This is the bridge beam that carries the cross axis of a dispensing machine; 120 a year. Datum: front face, u to the right from the machine's centre, v down from 70 below the top edge.

Behind it stand two columns at u ±320, each with M8 threads at v ±58 and a 6 mm pin at v 0, standing 8 mm out. The left pin is round, the right one a diamond, relieved along u. Each column also has a ledge under the beam's bottom edge, at v 70, which reaches forward to 9 behind the face. On the front go:
- two rails 15 mm wide and 540 long, v ±42, centred on u −70, M4 at 60 mm pitch
- drive housing: M5 at v ±26, u 237 and 267; 6 mm pins at v ±26, u 252
- end block at u −355: M5 at v ±41, pins at v ±24
- sensors: M3 at v 4, u −327 and v 14, u 193; leads leave rearward

A cable tray sits on top: M4 at u −220, 40, 220, 12.5 behind the face.

The carriage weighs 130 N, centred 110 ahead. The needle tip, 159 ahead and 217 below centre, may shift 0.06 mm.

Twist decides this beam, because the carriage hangs well ahead of it. I choose 6061 plate, 730 x 139.7 x 25 mm. The load's torque is 130 N x 122 mm = 16 N m, which turns the middle by about 0.16 mrad. The tip moves about 0.03 mm down and 0.035 mm back, 0.045 mm together. At 20 mm thickness the twist would nearly double and miss the limit.

The rails lie in grooves 2 mm deep and 18 mm wide, each against the groove's outer wall, so the mill and not the fitter makes them parallel. The axis's grooves, pin holes and threads are all on the front face.

The M8 holes are counterbored 10 mm deep, so the 8 mm heads stay below the face. The two on the left, beside the rails, clear the grooves by 1.25 mm. Reamed 6 mm holes in the back take the columns' pins. A bottom edge at v 70 would also lie on the columns' ledges with no gap, and a small error in edge or ledge would keep the holes off the pins. So the edge ends at v 69.7, 0.3 mm above the ledges, and the pins alone set the height: with edge and ledge each 0.1 mm off, 0.1 mm is still left. The top edge stays 70 mm above v 0. The sensor leads pass through 10.5 mm holes, 32 mm inward of each sensor. The tray's threads are in the top edge.

The part in FreeCAD (millimetres):

```python
"""Beam. x runs down from 70 below the top edge (the brief's v), y to the right from the machine's centre (u), and z forward from the front face.
So DOWN points rearward into the front face, UP points forward, and RIGHT points down from the top edge."""

import FreeCAD as App
import Part
from FreeCAD import Vector

COLUMN_X = 320
BEAM = 25
BEAM_HIGH = 140  # from the top edge to the columns' ledges
LEDGE_GAP = 0.3  # the bottom edge stays clear of the ledges, so that the pins alone set the height
BEAM_HALF = 365
BEAM_SCREW = 58
TRAY_SCREWS = (-220, 40, 220)
RAIL_X = 42
RAIL_SEAT = 2
RAIL_WIDE = 15
RAIL_PITCH = 60
SADDLE = 100
NUT_Y = -34
BUFFER = 12
END_BLOCK, END_SCREW, END_DOWEL = 16, 41, 24
SENSOR_X, SENSOR_LEAD, SENSOR_EYE = (4, 14), 32, 5  # the sensor at the nut's end looks at its flange, between the heads of its screws
OVERRUN = 7  # from a limit sensor to its buffers; a drive stops from 500 mm/s in 5.5 mm


class Slide:
    """Lengths of the cross axis; mid is where its saddle stands at mid-stroke."""

    def __init__(self, stroke, mid):
        self.mid, self.rail = mid, stroke + SADDLE + 10
        self.end = stroke / 2 + SADDLE / 2 + BUFFER  # faces of end block and drive housing
        gaps = (self.rail - 20) // RAIL_PITCH
        self.rail_holes = [RAIL_PITCH * (k - gaps / 2) for k in range(gaps + 1)]
        trip = stroke / 2 - OVERRUN + SENSOR_EYE
        self.sensors = (NUT_Y - BIG.nut_flange[2] - trip, SADDLE / 2 + trip)
        self.end_screws = [(s * END_SCREW, -self.end - END_BLOCK / 2) for s in (-1, 1)]
        self.dowels = [(x, self.end + y) for x, y in BIG.dowels] + [(s * END_DOWEL, -self.end - END_BLOCK / 2) for s in (-1, 1)]


class Train:
    """Sizes of the drive housing and ball nut; y runs from the housing's face toward the motor."""

    def __init__(self, foot_x, foot_y, nut_flange):
        self.nut_flange = nut_flange
        self.feet = [(s * foot_x, y) for s in (-1, 1) for y in foot_y]
        self.dowels = [(s * foot_x, sum(foot_y) / 2) for s in (-1, 1)]


BIG = Train(foot_x=26, foot_y=(30, 60), nut_flange=(48, 40, 10))
X_SLIDE = Slide(stroke=430, mid=-70)  # the carriage's travel, and its middle, 70 left of the machine's centre
THREAD = {3: (0.5, 3.4, 6.5, 5.5, 2.5), 4: (0.7, 4.5, 8.5, 7, 3), 5: (0.8, 5.5, 9.5, 8.5, 4), 8: (1.25, 9, 14.5, 13, 6), 10: (1.5, 11, 17.5, 16, 8), 12: (1.75, 13.5, 20, 18, 10)}
DOWEL, PRESS, LEAD_IN = 6, 0.02, 0.5  # a dowel is pressed into one piece and locates the other
DOWEL_TIGHT = DOWEL - PRESS
RIGHT = Vector(1, 0, 0)
UP = Vector(0, 0, 1)
DOWN = Vector(0, 0, -1)
SIDES = (-1, 1)


def block(x, y, z):
    """A box between two x, two y and two z."""
    return Part.makeBox(x[1] - x[0], y[1] - y[0], z[1] - z[0], Vector(x[0], y[0], z[0]))


def about(half, middle=0):
    return (middle - half, middle + half)


def drill(d, deep, way, points):
    return [Part.makeCylinder(d / 2, deep, Vector(*p), way) for p in points]


def clearance(m, deep, way, points, sunk=0):
    """Clearance holes for a screw, counterbored if it is sunk."""
    holes = drill(THREAD[m][1], deep, way, points)
    if sunk:
        holes += drill(THREAD[m][2], sunk, way, points)
    return holes


def tap(m, deep, way, points):
    """Blind tapped holes: the drill goes three pitches past the thread."""
    return drill(m, deep, way, points) + drill(m - THREAD[m][0] + 0.05 * (m in (8, 12)), deep + 3 * THREAD[m][0], way, points)


def seat(d, deep, way, points, lead_in=LEAD_IN):
    """A bored or reamed seat with its lead-in."""
    return drill(d, deep, way, points) + [Part.makeCone(d / 2 + lead_in, d / 2, lead_in, Vector(*p), way) for p in points]


def grid(xs, ys, z):
    return [(x, y, z) for x in xs for y in ys]


def rail_seats(slide):
    """The two rail grooves, cut from z = 0; each rail lies against its groove's outer wall."""
    grooves = []
    for s in SIDES:
        groove = block(sorted((s * (RAIL_X - RAIL_WIDE / 2 - 3), s * (RAIL_X + RAIL_WIDE / 2))), about(slide.rail / 2 + 6, slide.mid), (-RAIL_SEAT, 0))
        corners = [e for e in groove.Edges if e.BoundBox.ZLength > RAIL_SEAT / 2]
        grooves.append(groove.makeFillet(5.5, corners))
    return grooves


def axis_holes(slide):
    """The holes of the cross axis."""
    mid = slide.mid
    holes = tap(4, 10.5, DOWN, [(s * RAIL_X, mid + y, -RAIL_SEAT) for s in SIDES for y in slide.rail_holes])
    holes += tap(5, 10, DOWN, [(x, mid + slide.end + y, 0) for x, y in BIG.feet] + [(x, mid + y, 0) for x, y in slide.end_screws])
    holes += seat(DOWEL_TIGHT, 9, DOWN, [(x, mid + y, 0) for x, y in slide.dowels])
    holes += tap(3, 5, DOWN, [(x, mid + y, 0) for x, y in zip(SENSOR_X, slide.sensors)])
    holes += drill(10.5, BEAM, DOWN, [(x, mid + y - s * SENSOR_LEAD, 0) for s, x, y in zip(SIDES, SENSOR_X, slide.sensors)])
    return holes


part = block((-BEAM_HIGH / 2, BEAM_HIGH / 2 - LEDGE_GAP), about(BEAM_HALF), (-BEAM, 0))
part = part.cut(rail_seats(X_SLIDE))

holes = axis_holes(X_SLIDE)
holes += seat(DOWEL, 9, UP, grid([0], about(COLUMN_X), -BEAM))
holes += clearance(8, BEAM, DOWN, grid(about(BEAM_SCREW), about(COLUMN_X), 0), sunk=10)
holes += tap(4, 8.5, RIGHT, grid([-BEAM_HIGH / 2], TRAY_SCREWS, -BEAM / 2))

result = part.cut(holes).removeSplitter()
Part.show(result)
```
